This is the deck of a small two-wheeled drawing cart, used indoors by children. Ten a year. Datum: middle of the wheel axle, x to the tail, z up.

- Two drive units lie on their sides below it, mirrored about the centre plane, shafts outward. Cases: x −10 to 30, y 1 to 37, upper face at z 10. Lugs: x −17 to 37, y 28 to 30.5, top at z 9. Hot glue, and tape and two rubber bands wound round drives and deck, hold them up to it.
- The deck alone keeps both shafts in line within 0.5°.
- A held wheel puts 0.35 N m on its drive, about the axle.
- A marker with a 12 mm barrel stands at x −140, held by friction without rocking, pushed in from below with up to 10 N.
- On top: a breadboard (x −129 to −74), a controller (x −71 to −2, 53 wide) and a battery from x 6 to 51; small overhangs are fine.
- Wheel faces at y ±46.5.
- At most 40 g.

The drives set most of this piece. Their cases span 74 mm, so the deck is 75 mm wide and supports them over their whole length. Two pockets, 40.1 mm long and 2 mm deep, take the 40 mm cases. The 0.1 mm of play over some 29 mm of wall allows each drive 0.2° of toe, so the two shafts stay in line within 0.4°. A 2 mm rib between the pockets sets how far apart the drives sit, and 7 mm slots free the case corners and take the lugs.

Spruce, 5 mm thick with the grain lengthwise, weighs about 30 g. Over the pockets 3 mm is left: 10 N on the marker, 130 mm away, gives 1,300/112 = 12 MPa in that web, which spruce carries easily. A held wheel's 350 N mm, taken by half the width, gives 350/56 = 6 MPa.

The marker hole is reamed to 11.95 mm for a push fit. The nose is a right-angled point that still leaves 13 mm of wood beside the hole. Pockets and hole are cut from the underside in one set-up, and their edges there have a 0.3 mm lead-in.

The model, in OpenSCAD:

```openscad
// Plank. z = 0 is its underside, 8 mm above the wheel axle; x and y start at the middle of the axle.

$fn = 96;
eps = 0.01;

PLANK_W = 75;
PLANK_T = 5;
TAIL_X = 48;
NOSE_X = -167;
SHOULDER_X = NOSE_X + PLANK_W / 2; // right-angled point
PLANK_OUTLINE = [[TAIL_X, -PLANK_W / 2], [TAIL_X, PLANK_W / 2], [SHOULDER_X, PLANK_W / 2], [NOSE_X, 0], [SHOULDER_X, -PLANK_W / 2]];
PLANK_CORNER_R = 1;
MARKER_X = -140;
MARKER_HOLE_D = 11.95; // reamed 0.05 under the barrel: a push fit, so that the nib cannot rock
LEAD_IN = 0.3; // on the underside, round the marker hole and the servo pockets
SERVO_L = 40;
SERVO_MID_X = 10;
SERVO_GAP = 1; // from the cart's middle to each bottom: half the rib between their pockets
LUG_SPAN = 54;
LUG_Z = 27;
LUG_T = 2.5;
POCKET_L = SERVO_L + 0.1;
POCKET_DEPTH = 2;
RELIEF_W = 7; // of the slots that free the corners of the case and take its lugs
RELIEFS = [[SERVO_GAP + RELIEF_W / 2, POCKET_L + RELIEF_W], [SERVO_GAP + LUG_Z + LUG_T / 2, LUG_SPAN + 3]]; // from the cart's middle, length

module slot(length, width) {
    hull()
        for (side = [-1, 1])
            translate([side * (length - width) / 2, 0])
                circle(d = width);
}

// A convex recess in the underside, with a lead-in round its mouth
module recess() {
    linear_extrude(POCKET_DEPTH)
        children();
    hull() {
        translate([0, 0, -eps])
            linear_extrude(eps)
                offset(delta = LEAD_IN)
                    children();
        linear_extrude(LEAD_IN)
            children();
    }
}

module pocket() {
    // from the middle of the first relief out past the plank's edge
    recess()
        translate([SERVO_MID_X - POCKET_L / 2, RELIEFS[0][0]])
            square([POCKET_L, PLANK_W / 2]);
    for (relief = RELIEFS)
        recess()
            translate([SERVO_MID_X, relief[0]])
                slot(relief[1], RELIEF_W);
}

module marker_hole() {
    translate([0, 0, -eps]) {
        cylinder(d = MARKER_HOLE_D, h = PLANK_T + 2 * eps);
        cylinder(r1 = MARKER_HOLE_D / 2 + LEAD_IN + eps, r2 = MARKER_HOLE_D / 2, h = LEAD_IN + eps);
    }
}

difference() {
    linear_extrude(PLANK_T)
        offset(r = PLANK_CORNER_R)
            offset(delta = -PLANK_CORNER_R)
                polygon(PLANK_OUTLINE);
    for (side = [0, 1])
        mirror([0, side, 0])
            pocket();
    translate([MARKER_X, 0, 0])
        marker_hole();
}
```
